- Swings the right wing of a 13 g robot ±116.5° about a vertical shaft. 5 a year; aim for under 0.7 g.
- Datum: where shaft and spar axes cross; x along the spar, z up.
- Shaft 0.98 mm, carbon, glued away from its bearings. A spacer rests on top at z = 1.8.
- Spar 1.0 mm, carbon, starting at x = 2, glued.
- Steel pinion at x = −11.55 at mid-stroke: 7 teeth, module 0.3, 20°, shift +0.5, from z = −3.5 to −1.0.
- Torsion spring round the shaft: 0.6 mm wire, 4.8 mm inside, closing to 4.6, down to z = −9.65. Its upper leg runs along x at y = 2.7, z = −3.5, to x = 7.5.
- Wing film hangs from x = 8 outward and needs 4 mm to each side.
- Drive 7.9 N·mm, spring 16.7 N·mm, lift 0.07 N at x = 97.
- Room humidity, with hours in dry air.

Nylon is light and takes glue, and both carbon parts are glued. At five a year it is milled and hobbed from stock.

The drive puts 7.9 / 10.5 = 0.75 N on a tooth, about 8 MPa at its root, so a 1.2 mm face is enough. Nylon grows about 0.7 % in room air and would close the mesh. The teeth are therefore cut 0.075 mm further in, to 21.15 mm outside, and swell to size before fitting.

Five round holes lighten the disc. A 60° notch lets the film hang through. The 300° of teeth left cover the 233° stroke.

On top, a tapering arm holds the spar over 5.5 mm. Below, a 4.3 mm arbor guides every coil and clears the spring when it tightens. Its hollow end is a glue well for the shaft. The lug's slit is 0.58 mm, so it pinches the wire.

CAD program (FreeCAD, mm):

```python
"""Right gear."""

import math
import FreeCAD as App
import Part
from FreeCAD import Vector

SPAR_AT = 4.3
GLUE_PLAY = 0.05
MODULE, PRESSURE_ANGLE = 0.3, 20
GEAR_TEETH = 70
SHIFT = 0.5                             # added to the pinion, taken off the gear
BACKLASH = 0.025                        # off each wheel's teeth
GEAR_SWELL = 0.075                      # the nylon gear is cut dry, its teeth so much further in, and grows to size in room air
GEAR_SHIFT = -SHIFT - GEAR_SWELL / MODULE
LEAD_IN = 0.1
BEARING_BORE = 1
SEAT_CHAMFER = 0.2
WIRE_D = 0.6
COIL_R = 2.7
SPRING_AT = 7.8                         # the spring's upper leg; this and SPAR_AT are depths below the top of the robot's frame, so the leg is at z = -3.5
LEG_SLIT_W = WIRE_D - 0.02              # in the gear's lug, which pinches the wire
GEAR_D = MODULE * (GEAR_TEETH + 2 + 2 * GEAR_SHIFT)
RIM_TOP, GEAR_FACE = -1.9, 1.2
GEAR_UNDER = RIM_TOP - GEAR_FACE
WINDOW_D, WINDOW_R, WINDOWS, WINDOW_STEP = 4.2, 6, 5, 60
NOTCH_ANGLE, NOTCH_R = 30, 1.2          # to each side of the spar
HUB_D, HUB_TOP = 3.6, 1.8
ARM_L, ARM_TIP_W, ARM_TIP_TOP, ARM_SLOPE_X = 7.5, 2.2, 1.2, 3
SOCKET_DEPTH = 5.5
ARBOR_D, ARBOR_H = 4.3, 6.8             # a tenth under the coil's inside, and through all its turns
WELL_D, WELL_L = 2.5, 4.5               # the shaft is glued from here, away from its bearings
GEAR_LEAD_IN = 0.3
LUG_X, LUG_L, LUG_W, LUG_H, LUG_R = 5.9, 3.2, 2.2, 3.2, 0.6
SPAR_D = 1
SPAR_SEAT_D = SPAR_D + GLUE_PLAY
UP, DOWN = Vector(0, 0, 1), Vector(0, 0, -1)


def polar(r, angle, z=0):
    return Vector(r * math.cos(math.radians(angle)), r * math.sin(math.radians(angle)), z)


def polygon(points):
    return Part.Face(Part.makePolygon(points + points[:1]))


def upright(shape):
    return [e for e in shape.Edges if e.BoundBox.ZLength > 1]


def toothed(teeth, shift, tip_d):
    """Involute outline with a tooth on +X."""
    pitch_r, alpha = MODULE * teeth / 2, math.radians(PRESSURE_ANGLE)
    base_r, root_r, tip_r = pitch_r * math.cos(alpha), pitch_r - MODULE * (1.25 - shift), tip_d / 2
    thickness = MODULE * (math.pi / 2 + 2 * shift * math.tan(alpha)) - BACKLASH

    def half(r):
        at = math.acos(min(base_r / r, 1))
        return math.degrees(thickness / 2 / pitch_r + math.tan(alpha) - alpha - math.tan(at) + at)

    start_r, step = max(base_r, root_r), 360 / teeth
    radii = (start_r, (2 * start_r + tip_r) / 3, tip_r)
    edges = []
    for k in range(teeth):
        a = k * step
        rising = [polar(r, a - half(r)) for r in radii]
        falling = [polar(r, a + half(r)) for r in reversed(radii)]
        foot, next_foot = polar(root_r, a + half(root_r)), polar(root_r, a + step - half(root_r))
        if root_r < start_r:
            edges.append(Part.LineSegment(polar(root_r, a - half(root_r)), rising[0]).toShape())
        edges.append(Part.Arc(*rising).toShape())
        edges.append(Part.Arc(rising[-1], polar(tip_r, a), falling[0]).toShape())
        edges.append(Part.Arc(*falling).toShape())
        if root_r < start_r:
            edges.append(Part.LineSegment(falling[-1], foot).toShape())
        edges.append(Part.Arc(foot, polar(root_r, a + step / 2), next_foot).toShape())
    return Part.Face(Part.Wire(edges))


def arm_outline():
    """Hub and spar socket, seen from above."""
    # the arm's sides leave the hub's circle a little ahead of its widest point
    taper = math.degrees(math.atan((HUB_D - ARM_TIP_W) / 2 / ARM_L))
    left, right = polar(HUB_D / 2, 90 - 2 * taper), polar(HUB_D / 2, 2 * taper - 90)
    tip_left, tip_right = Vector(ARM_L, ARM_TIP_W / 2, 0), Vector(ARM_L, -ARM_TIP_W / 2, 0)
    return Part.Face(Part.Wire([
        Part.Arc(left, Vector(-HUB_D / 2, 0, 0), right).toShape(),
        Part.LineSegment(right, tip_right).toShape(),
        Part.LineSegment(tip_right, tip_left).toShape(),
        Part.LineSegment(tip_left, left).toShape(),
    ]))


gear = toothed(GEAR_TEETH, GEAR_SHIFT, GEAR_D).extrude(Vector(0, 0, GEAR_FACE))
gear.translate(Vector(0, 0, GEAR_UNDER))

# lightening holes, and the notch that the film hangs through
floor = ARM_L * math.tan(math.radians(NOTCH_ANGLE))
notch = polygon([
    Vector(ARM_L, -floor, 0), polar(GEAR_D, -NOTCH_ANGLE), polar(GEAR_D, NOTCH_ANGLE), Vector(ARM_L, floor, 0),
]).extrude(Vector(0, 0, GEAR_UNDER))
notch = notch.makeFillet(NOTCH_R, [e for e in upright(notch) if e.CenterOfMass.x < ARM_L + 0.01])
gear = gear.cut(notch)
for k in range(WINDOWS):
    at = polar(WINDOW_R, (k + 1) * WINDOW_STEP, GEAR_UNDER - 1)
    gear = gear.cut(Part.makeCylinder(WINDOW_D / 2, GEAR_FACE + 2, at))

# hub and spar socket
arm = arm_outline().extrude(Vector(0, 0, HUB_TOP - RIM_TOP))
arm.translate(Vector(0, 0, RIM_TOP))
slope = polygon([
    Vector(ARM_SLOPE_X, -HUB_D, HUB_TOP), Vector(ARM_L, -HUB_D, ARM_TIP_TOP), Vector(ARM_L, -HUB_D, HUB_TOP),
]).extrude(Vector(0, 2 * HUB_D, 0))
arm = arm.cut(slope)

# arbor for the spring
arbor = Part.makeCylinder(ARBOR_D / 2, ARBOR_H, Vector(0, 0, GEAR_UNDER - ARBOR_H))
arbor = arbor.makeChamfer(GEAR_LEAD_IN, [min(arbor.Edges, key=lambda e: e.CenterOfMass.z)])

# lug, slit from below: the upper leg slides in as the coil goes on the arbor
lug_start = LUG_X - LUG_L / 2
lug = Part.makeBox(LUG_L, LUG_W, LUG_H, Vector(lug_start, COIL_R - LUG_W / 2, GEAR_UNDER - LUG_H))
lug = lug.makeFillet(LUG_R, upright(lug))
slit_top = SPAR_AT - SPRING_AT + WIRE_D / 2
lug = lug.cut(Part.makeBox(LUG_L, LEG_SLIT_W, LUG_H, Vector(lug_start, COIL_R - LEG_SLIT_W / 2, slit_top - LUG_H)))
seat_r, lug_end = LEG_SLIT_W / 2 + SEAT_CHAMFER, GEAR_UNDER - LUG_H
lug = lug.cut(polygon([
    Vector(lug_start, COIL_R + seat_r, lug_end), Vector(lug_start, COIL_R, lug_end + seat_r),
    Vector(lug_start, COIL_R - seat_r, lug_end), Vector(lug_start, COIL_R, lug_end - seat_r),
]).extrude(Vector(LUG_L, 0, 0)))

gear = gear.fuse(arm).fuse(arbor).fuse(lug).removeSplitter()

# shaft bore, glue well with the drill's point, spar socket
top = Vector(0, 0, HUB_TOP)
well_end = Vector(0, 0, GEAR_UNDER - ARBOR_H + WELL_L)
mouth = Vector(ARM_L, 0, 0)
for tool in (
    Part.makeCylinder(BEARING_BORE / 2, HUB_TOP - GEAR_UNDER + ARBOR_H, top, DOWN),
    Part.makeCone(BEARING_BORE / 2 + GEAR_LEAD_IN, BEARING_BORE / 2, GEAR_LEAD_IN, top, DOWN),
    Part.makeCylinder(WELL_D / 2, WELL_L, well_end, DOWN),
    Part.makeCone(WELL_D / 2, 0, 0.3 * WELL_D, well_end, UP),
    Part.makeCylinder(SPAR_SEAT_D / 2, SOCKET_DEPTH, mouth, Vector(-1, 0, 0)),
    Part.makeCone(SPAR_SEAT_D / 2 + LEAD_IN, SPAR_SEAT_D / 2, LEAD_IN, mouth, Vector(-1, 0, 0)),
):
    gear = gear.cut(tool)

result = gear.removeSplitter()
Part.show(result)
```
